A clock's balance turns slowly on a hanging ribbon, in full view. Its rim carries ten screwed-in studs and is itself a large part of the inertia. Heights are from the underside of the crossbar that joins it to the hub.

- The crossbar is 2.5 mm thick and 14 mm wide, with round ends 70.98 mm across. The rim must sit centred on it, and the joint must stay rigid for good.
- Studs have M3 threads. Six have heads 16 mm in diameter, at 30°, 90°, 150°, 210°, 270° and 330° from the crossbar. Four have 11 mm heads, at 60°, 120°, 240° and 300°. They stand out by 10.8 mm at most, with the thickest of the 0.1 to 1 mm shims that go under the large heads.
- The rim alone should give 130 to 145 kg mm².
- With its studs it must turn inside a 110 mm circle, between 30 mm below the datum and 14 mm above.
- 400 a year.

Mass counts most at the largest radius, so the rim is a thin hoop, turned from C360 brass tube. It is 76 mm across, 19 mm high and 3 mm thick. With its studs it sweeps 97.6 mm at most. At about 103 g and a mean square radius near 1340 mm², it gives 138 kg mm².

The 19 mm height backs the 16 mm stud heads with 1.5 mm to spare above and below. The ten M3 holes lie at mid-height, 2.5 mm below the datum, and use the full 3 mm wall.

Inside, the bore is 70 mm, opened to 71 mm for the top 7 mm. The 0.5 mm step is a ledge on which the crossbar's round ends rest, so the crossbar centres the rim and sets it square. Solder then fixes the joint. The rim runs from 12 mm below the datum to 7 mm above it.

It is polished and gilt, as it is the part people watch.

CAD program (CadQuery, mm):

```python
"""Balance rim.

z = 0 is its lower edge, 12 mm below the crossbar's underside. The crossbar lies 20 degrees from x.
RIM_Z and CROSSBAR_Z are heights in the clock.
"""

from math import cos, radians, sin
import cadquery as cq

RIM_R = 38
RIM_WALL = 3
RIM_Z = 57.5
RIM_H = 19
STUD_PITCH = 30
CROSSBAR_Z = 69.5
CROSSBAR_TURN = 20


def polar(r, angle):
    return r * cos(radians(angle)), r * sin(radians(angle))


LARGE_STUDS, SMALL_STUDS = ([CROSSBAR_TURN + side + STUD_PITCH * k for side in (0, 180) for k in row] for row in ((1, 3, 5), (2, 4)))
STUD_ANGLES = LARGE_STUDS + SMALL_STUDS
STUDS = [cq.Plane(origin=(*polar(RIM_R, a), RIM_H / 2), normal=(*polar(1, a), 0)) for a in STUD_ANGLES]

rim = (
    cq.Workplane("XY")
    .circle(RIM_R)
    .extrude(RIM_H)
    .faces(">Z")
    .workplane()
    .cboreHole(
        2 * (RIM_R - RIM_WALL),
        2 * (RIM_R - RIM_WALL) + 1,
        RIM_Z + RIM_H - CROSSBAR_Z,  # ledge for the crossbar
    )
)
for stud in STUDS:
    rim = rim.cut(cq.Workplane(stud).circle(3 / 2).extrude(-(RIM_WALL + 1)))

result = rim
```
